- Centre shell of a small servo; carries motor, gear pins, lower output bearing, angle sensor and board. 50,000 a year.
- Datum: middle of the case's underside, z up, mm. Top shell meets it at z 18.4 (32.4 x 16.6), cover at z 3.6. Tray window 33 x 17.3.
- Motor, x -6.95: can 15.5, flats 12, face up at z 17.2, boss 4.0, M1.6 threads at y ±4.5. Its 3.81 pinion reaches z 19.8.
- Pins of 1.5: x -0.2, 10.9 wheel from z 18.7, resting at z 20.8 in a 3.8 recess; x -7.7, gear resting at z 23.2.
- Output, x 8.2: bearing 7 x 3, top at z 18.4, 50 N. Its fin (1.6 thick, 5.6 reach, above z 18.6) stops at ±96° under 0.54 N m.
- Sensor face z 13.9, spigot 5.6, screw 1.7 at radius 7, 130°.
- Board top z 8.2, width 14.4.
- Case screws 1.7 at ±14.2, ±6.4.
- Lead: three 1.2 cores, z 3.0, +x end, neck 5.2 x 2.8; 30 N tug.

Nearly every neighbour locates on this piece, so one moulding in PA6-GF30 holds these seats in line. A 1.2 deck divides it: gears above, motor and electronics below.

The motor's pilot hole is 4.02, which centres the boss and lets the 3.81 pinion through, so the motor goes in with its pinion on. The second pin stands only 0.75 from the motor's axis, above the pinion. A hood with a 1.1 roof bridges the pinion, open towards the wheel, and its boss gives that pin a seat 2.5 deep. The first pin sits 3.0 deep in a 3.3 boss that reaches into the gear's recess.

Two lugs stop the fin. At about 4.7 mm from the axis 0.54 N m is 115 N; over 2.6 mm² of contact that is 44 MPa.

The bearing seat is 6.96 for a press fit. Below, ledges and a partition meet the board's top, and a jaw ending at z 3.45 presses on the lead. Walls are 1.0 with 0.5° of draft.

The part in FreeCAD (millimetres):

```python
"""Middle case."""

import math
import FreeCAD as App
import Part
from FreeCAD import Vector

CASE_L, CASE_W, CORNER_R = 32.4, 16.6, 1.0
WALL, RIB, DRAFT, FLOOR_R = 1.0, 0.8, 0.5, 0.25
LOW_SEAM = 3.6
HIGH_SEAM = 18.4
INSIDE_R = 0.4
FIT, LEAD_IN, BREAK = 0.05, 0.3, 0.1
LIP_PLAY, BEAD_PITCH, BEAD_CRUSH = 0.15, 16.0, 0.03  # the lips clear the walls, and six beads centre the top case
FLARE = (HIGH_SEAM - LOW_SEAM) * math.tan(math.radians(DRAFT))
FOOT_L, FOOT_W = CASE_L + 2 * FLARE, CASE_W + 2 * FLARE
NOTCH_W, NOTCH_H, NOTCH_DEEP = 2.2, 0.8, 0.5
DECK_T, LIP_H = 1.2, 1.2
DECK_UNDER = HIGH_SEAM - DECK_T
SCREW_X, SCREW_Y = 14.2, 6.4
SCREWS = [(sx * SCREW_X, sy * SCREW_Y) for sx in (-1, 1) for sy in (-1, 1)]
POST_R = 1.7
SCREW_HOLE = 1.85
PILOT_D = 1.35
MOTOR_SCREW_HOLE = 1.8
STAGES = [(0.3, 10, 35), (0.3, 10, 40), (0.3, 10, 40), (0.4, 10, 32)]
CENTRES = [module * (pinion + wheel) / 2 for module, pinion, wheel in STAGES]
OUTPUT_X = 8.2
MAIN_PIN_X = OUTPUT_X - CENTRES[3]
IDLER_PIN_X = MAIN_PIN_X - CENTRES[2]
MOTOR_X = MAIN_PIN_X - CENTRES[0]
CLUSTERS = {1: (18.7, 20.8, 24.1, 1.0), 2: (22.7, 23.2, 26.0, 1.0), 3: (24.1, 24.1, 28.8, 1.5)}
PIN_D = 1.5
PIN_BOSS_D = 3.3
PIN_SEAT_D = PIN_D - 0.015
MAIN_PIN_Z = 17.8
IDLER_PIN_Z = 20.7
HOOD_R, HOOD_FACE, HOOD_CEILING, HOOD_TOP, HOOD_DRAFT = 3.0, 1.1, 20.1, 21.2, 3
LOWER_BEARING = (3.0, 7.0, 3.0)  # 683ZZ, shielded
LOWER_BEARING_Z = HIGH_SEAM - LOWER_BEARING[2]
LOWER_SEAT_D = LOWER_BEARING[1] - 0.04
FIN_T = 1.6
STOP_ANGLE, STOP_FROM, STOP_TO, STOP_T, STOP_H = 96, 3.9, 7.0, 2.2, 1.8
MOTOR_D = 15.5
MOTOR_FLATS = 12.0
MOTOR_BOSS_D = 4.0
MOTOR_PILOT_D = MOTOR_BOSS_D + 0.02
MOTOR_SCREW_Y = 4.5
MOTOR_RIB_PITCH = 6.0
MOTOR_SCREWS = [(MOTOR_X, y) for y in (-MOTOR_SCREW_Y, MOTOR_SCREW_Y)]
POT_Z = 13.9
POT_SPIGOT_D = 5.6
POT_SEAT_D = 9.0
POT_EAR_R = 7.0
POT_EAR_ANGLE = 130
POT_EAR = (POT_EAR_R * math.cos(math.radians(POT_EAR_ANGLE)), POT_EAR_R * math.sin(math.radians(POT_EAR_ANGLE)))
POT_SCREW = (OUTPUT_X + POT_EAR[0], POT_EAR[1])
BOARD_Z = 7.4
BOARD_T = 0.8
LEDGE_X = 10.5
LEDGE_REACH = 6.5
PARTITION_X = MOTOR_X + MOTOR_D / 2 + FIT + WALL / 2
LEAD_Z = 3.0
WIRE_D = 1.2
BOOT_ROOT = (6.2, 3.8)
NECK = (5.2, 2.8)
NECK_R = 0.6
NIP = 0.2
JAW_X, JAW_T, JAW_W, JAW_GAP = 13.8, 1.1, 4.4, WIRE_D - 0.3  # the case screws clamp the lead between two jaws
NEAR = 0.004
Z = Vector(0, 0, 1)


def rounded(corners, z):
    """A closed outline at height z, from its square corners (x, y, radius)."""
    arcs, edges, count = [], [], len(corners)
    for i, (x, y, r) in enumerate(corners):
        corner = Vector(x, y, z)
        before, after = corners[i - 1], corners[(i + 1) % count]
        back = (Vector(before[0], before[1], z) - corner).normalize()
        ahead = (Vector(after[0], after[1], z) - corner).normalize()
        middle = corner + (back + ahead) * (r * (1 - math.sqrt(0.5)))
        arcs.append((corner + back * r, middle, corner + ahead * r))
    for i, (start, middle, end) in enumerate(arcs):
        edges.append(Part.Arc(start, middle, end).toShape())
        edges.append(Part.LineSegment(end, arcs[(i + 1) % count][0]).toShape())
    return Part.Wire(edges)


def rounded_rectangle(x, y, length, width, r, z):
    """The outline of a rounded rectangle centred on x, y."""
    a, b = length / 2, width / 2
    return rounded([(x + a, y - b, r), (x + a, y + b, r), (x - a, y + b, r), (x - a, y - b, r)], z)


def inside(z, length, width, wall=WALL, post_r=POST_R, corner_r=INSIDE_R):
    """The room behind the walls of a case of this length and width: a rectangle less the four screw posts."""
    a, b = length / 2 - wall, width / 2 - wall
    c, d = SCREW_X - post_r, SCREW_Y - post_r
    r, p = corner_r, post_r
    return rounded([(a, -d, r), (a, d, r), (c, d, p), (c, b, r), (-c, b, r), (-c, d, p),
                    (-a, d, r), (-a, -d, r), (-c, -d, p), (-c, -b, r), (c, -b, r), (c, -d, p)], z)


def drafted(length, width, z, floor_z, floor_r=FLOOR_R):
    """A room: the plan drawn up from z, narrowing by the mould's draft, and rounded at its floor."""
    inset = (floor_z - z) * math.tan(math.radians(DRAFT))
    room = Part.makeLoft([inside(z, length, width),
                          inside(floor_z, length, width, WALL + inset, POST_R + inset, INSIDE_R - inset)], True, True)
    return room.makeFillet(floor_r, [e for e in room.Edges if abs(e.CenterOfMass.z - floor_z) < NEAR])


def hanging(x, y, length, width, end):
    """A block centred on x, y from the deck down to the height end, narrowing by the mould's draft."""
    wires = []
    for z in (end, DECK_UNDER):
        inset = (DECK_UNDER - z) * math.tan(math.radians(DRAFT))
        a, b = length / 2 - inset, width / 2 - inset
        wires.append(Part.makePolygon([Vector(x - a, y - b, z), Vector(x + a, y - b, z), Vector(x + a, y + b, z),
                                       Vector(x - a, y + b, z), Vector(x - a, y - b, z)]))
    return Part.makeLoft(wires, True, True)


def cylinder(x, y, z0, z1, diameter):
    """An upright cylinder between two heights."""
    return Part.makeCylinder(diameter / 2, z1 - z0, Vector(x, y, z0))


def bevel(x, y, z, diameter, size, direction):
    """The cone that chamfers the rim of a hole; direction points into the hole."""
    return Part.makeCone(diameter / 2 + size, diameter / 2, size, Vector(x, y, z), direction)


def lead_window():
    """The opening in the end wall that nips the grommet's neck."""
    width, height = NECK[0] - NIP, NECK[1] - NIP
    window = Part.makeBox(4 * WALL, width, height, Vector(FOOT_L / 2 - 2 * WALL, -width / 2, LEAD_Z - height / 2))
    return window.makeFillet(NECK_R, [e for e in window.Edges if e.BoundBox.XLength > 3 * WALL])


board_top, hood_seat, main_seat = BOARD_Z + BOARD_T, CLUSTERS[2][1], CLUSTERS[1][1]
rib_end, rib_face, in_wall = LOW_SEAM + LIP_H + LEAD_IN, MOTOR_FLATS / 2 + FIT, CASE_W / 2 - WALL / 2
bead_in, jaw_z = WALL + RIB / 2 - BEAD_CRUSH, LEAD_Z + JAW_GAP / 2
parts, holes = [], []

shell = Part.makeLoft([rounded_rectangle(0, 0, FOOT_L, FOOT_W, CORNER_R + FLARE, LOW_SEAM),
                       rounded_rectangle(0, 0, CASE_L, CASE_W, CORNER_R, HIGH_SEAM)], True, True)
shell = shell.cut(drafted(FOOT_L, FOOT_W, LOW_SEAM, DECK_UNDER))

# Lip for the top case with its centring beads, and the two stops of the output's fin
lip = Part.Face(inside(HIGH_SEAM, CASE_L, CASE_W, WALL + LIP_PLAY, POST_R + LIP_PLAY)).extrude(Z * LIP_H)
lip = lip.makeChamfer(LEAD_IN, [e for e in lip.Edges if abs(e.CenterOfMass.z - HIGH_SEAM - LIP_H) < NEAR])
hollow_l, hollow_w = CASE_L - 2 * (WALL + LIP_PLAY + RIB), CASE_W - 2 * (WALL + LIP_PLAY + RIB)
hollow = Part.makeBox(hollow_l, hollow_w, LIP_H, Vector(-hollow_l / 2, -hollow_w / 2, HIGH_SEAM))
post_r = POST_R + LIP_PLAY + RIB
posts = []
for x, y in SCREWS:
    post = rounded_rectangle(x + math.copysign(post_r, x), y + math.copysign(post_r, y), 4 * post_r, 4 * post_r, post_r, HIGH_SEAM)
    posts.append(Part.Face(post).extrude(Z * LIP_H))
parts.append(lip.cut(hollow.cut(posts)))

bead_x, bead_y = CASE_L / 2 - bead_in, CASE_W / 2 - bead_in
beads = [(sx * BEAD_PITCH / 2, sy * bead_y) for sx in (-1, 1) for sy in (-1, 1)] + [(-bead_x, 0), (bead_x, 0)]
for x, y in beads:
    shoulder = HIGH_SEAM + LIP_H - 2 * LEAD_IN
    bead = cylinder(x, y, HIGH_SEAM, shoulder, RIB)
    parts.append(bead.fuse(Part.makeCone(RIB / 2, RIB / 2 - LEAD_IN, LEAD_IN, Vector(x, y, shoulder))))

for side in (-1, 1):
    stop = Part.makeBox(STOP_TO - STOP_FROM, STOP_T, STOP_H, Vector(STOP_FROM, side * (FIN_T + STOP_T) / 2 - STOP_T / 2, 0))
    stop.rotate(Vector(0, 0, 0), Z, side * STOP_ANGLE)
    stop.translate(Vector(OUTPUT_X, 0, HIGH_SEAM))
    parts.append(stop)

# Hood over the motor's pinion, and the bosses of both gear pins
hood_h = HOOD_TOP - HIGH_SEAM
hood_inset = hood_h * math.tan(math.radians(HOOD_DRAFT))
hood = Part.makeCone(HOOD_R, HOOD_R - hood_inset, hood_h, Vector(MOTOR_X, 0, HIGH_SEAM))
left, front = MOTOR_X - 2 * HOOD_R, -2 * HOOD_R
profile = Part.makePolygon([Vector(left, front, HIGH_SEAM), Vector(MOTOR_X + HOOD_FACE, front, HIGH_SEAM),
                            Vector(MOTOR_X + HOOD_FACE - hood_inset, front, HOOD_TOP), Vector(left, front, HOOD_TOP),
                            Vector(left, front, HIGH_SEAM)])
parts.append(hood.common(Part.Face(profile).extrude(Vector(0, 4 * HOOD_R, 0))))
for x, foot, face, floor in ((IDLER_PIN_X, HOOD_TOP, hood_seat, IDLER_PIN_Z), (MAIN_PIN_X, HIGH_SEAM, main_seat, MAIN_PIN_Z)):
    parts.append(cylinder(x, 0, foot, face, PIN_BOSS_D))
    holes.append(cylinder(x, 0, floor, face, PIN_SEAT_D))
    holes.append(bevel(x, 0, face, PIN_SEAT_D, BREAK, -Z))

# The motor's pilot and screw holes, and ribs that guide it in by its flats
holes.append(cylinder(MOTOR_X, 0, DECK_UNDER, HOOD_CEILING, MOTOR_PILOT_D))
holes.append(bevel(MOTOR_X, 0, DECK_UNDER, MOTOR_PILOT_D, 2 * BREAK, Z))
for x, y in MOTOR_SCREWS:
    holes.append(cylinder(x, y, DECK_UNDER, HIGH_SEAM, MOTOR_SCREW_HOLE))
for sx in (-1, 1):
    for sy in (-1, 1):
        rib = hanging(MOTOR_X + sx * MOTOR_RIB_PITCH / 2, sy * (rib_face + in_wall) / 2, WALL, in_wall - rib_face, rib_end)
        rib_noses = [e for e in rib.Edges
                     if abs(e.CenterOfMass.z - rib_end) < NEAR and abs(e.CenterOfMass.y) < rib_face + LEAD_IN]
        parts.append(rib.makeChamfer(2 * LEAD_IN, rib_noses))

# Partition and two ledges, on whose ends the board lies
parts.append(hanging(PARTITION_X, 0, WALL, 2 * in_wall, board_top))
for sy in (-1, 1):
    parts.append(hanging(LEDGE_X, sy * (LEDGE_REACH + in_wall) / 2, WALL, in_wall - LEDGE_REACH, board_top))

# Upper jaw of the lead's clamp, tied to the end wall above the grommet
jaw = hanging(JAW_X, 0, JAW_T, JAW_W, jaw_z)
jaw_edges = [e for e in jaw.Edges if abs(e.CenterOfMass.z - jaw_z) < NEAR and e.BoundBox.YLength > JAW_W / 2]
parts.append(jaw.makeChamfer(2 * BREAK, jaw_edges))
tie_end = (CASE_L - WALL) / 2
parts.append(hanging((JAW_X + tie_end) / 2, 0, tie_end - JAW_X, JAW_T, LEAD_Z + BOOT_ROOT[1] / 2 + LEAD_IN))

# Boss for the lower bearing, with the potentiometer's seat and screw under it
boss_h = DECK_UNDER - POT_Z
parts.append(cylinder(OUTPUT_X, 0, POT_Z, DECK_UNDER, POT_SEAT_D))
parts.append(Part.makeBox(JAW_X - OUTPUT_X, JAW_T, boss_h, Vector(OUTPUT_X, -JAW_T / 2, POT_Z)))
arm = Part.makeBox(POT_EAR_R, 2 * POST_R, boss_h, Vector(0, -POST_R, 0))
arm.rotate(Vector(0, 0, 0), Z, POT_EAR_ANGLE)
arm.translate(Vector(OUTPUT_X, 0, POT_Z))
parts.append(arm)
parts.append(Part.makeBox(POT_SCREW[0] + POST_R + BREAK - PARTITION_X, in_wall - POT_SCREW[1] + POST_R, boss_h,
                          Vector(PARTITION_X, POT_SCREW[1] - POST_R, POT_Z)))
holes.append(cylinder(OUTPUT_X, 0, LOWER_BEARING_Z, HIGH_SEAM, LOWER_SEAT_D))
holes.append(cylinder(OUTPUT_X, 0, POT_Z, HIGH_SEAM, POT_SPIGOT_D + FIT))
holes.append(cylinder(POT_SCREW[0], POT_SCREW[1], POT_Z, HIGH_SEAM, PILOT_D))
holes.append(bevel(OUTPUT_X, 0, HIGH_SEAM, LOWER_SEAT_D, LEAD_IN, -Z))
holes.append(bevel(OUTPUT_X, 0, POT_Z, POT_SPIGOT_D + FIT, LEAD_IN, Z))
holes.append(bevel(POT_SCREW[0], POT_SCREW[1], POT_Z, PILOT_D, 2 * BREAK, Z))

# Screw holes, the lead's window and the notch for a blade
for x, y in SCREWS:
    holes.append(cylinder(x, y, LOW_SEAM, HIGH_SEAM, SCREW_HOLE))
holes.append(lead_window())
holes.append(Part.makeBox(2 * NOTCH_DEEP, NOTCH_W, NOTCH_H, Vector(-FOOT_L / 2 - NOTCH_DEEP, -NOTCH_W / 2, LOW_SEAM)))

case = shell.multiFuse(parts).removeSplitter()
result = case.cut(holes).removeSplitter()
Part.show(result)
```
